Eight of these tie the outer wall of a delivery robot's base to its floor plate, which makes 1,600 a year. Each lies on the plate and takes an M5 screw from below; measured from that screw, the wall's inner face is 22.8 mm away and curves with a radius of 268.8 mm about the robot's middle, and the wall is 1.2 mm steel. When two people lift the robot by this wall, four lugs may have to carry its whole 56 kg, 137 N each.

A loose nut would be hard to hold down beside the wall, so the lug carries its own: an M5 clinch nut in a 6.4 mm hole. The lug is welded to the wall, which calls for mild steel, and being flat it is only laser-cut.

Lifting bends it with 137 N × 22.8 mm = 3.1 N m. The moment peaks at the screw, where the hole leaves 19.6 mm of the 26 mm width; at 3 mm thick that is 106 MPa. A lug of the wall's 1.2 mm sheet would see about 660 MPa and yield.

The outer end is cut to the 268.8 mm arc, so it meets the wall along its full width and needs no filler. Inboard the lug ends 10 mm past the screw, with 4 mm corners.

The part in CadQuery (millimetres):

```python
"""Arc lug. Its screw lies on the origin, the shell toward +x."""

import cadquery as cq

PLAN_R = 270
SKIN_T = 1.2
LUG_T, LUG_W, LUG_L = 3, 26, 34
LUG_R = 246
CLINCH_HOLE = {3: 4.2, 4: 5.4, 5: 6.4, 6: 8.7}

shell_disc = cq.Workplane("XY").center(-LUG_R, 0).circle(PLAN_R - SKIN_T).extrude(LUG_T)

lug = (
    cq.Workplane("XY")
    .center(PLAN_R - LUG_R - LUG_L / 2 + 4, 0)
    .rect(LUG_L + 8, LUG_W)
    .extrude(LUG_T)
    .edges("|Z")
    .fillet(4)
    .intersect(shell_disc)
    .faces(">Z")
    .workplane(origin=(0, 0, 0))
    .hole(CLINCH_HOLE[5])
)

result = lug
```
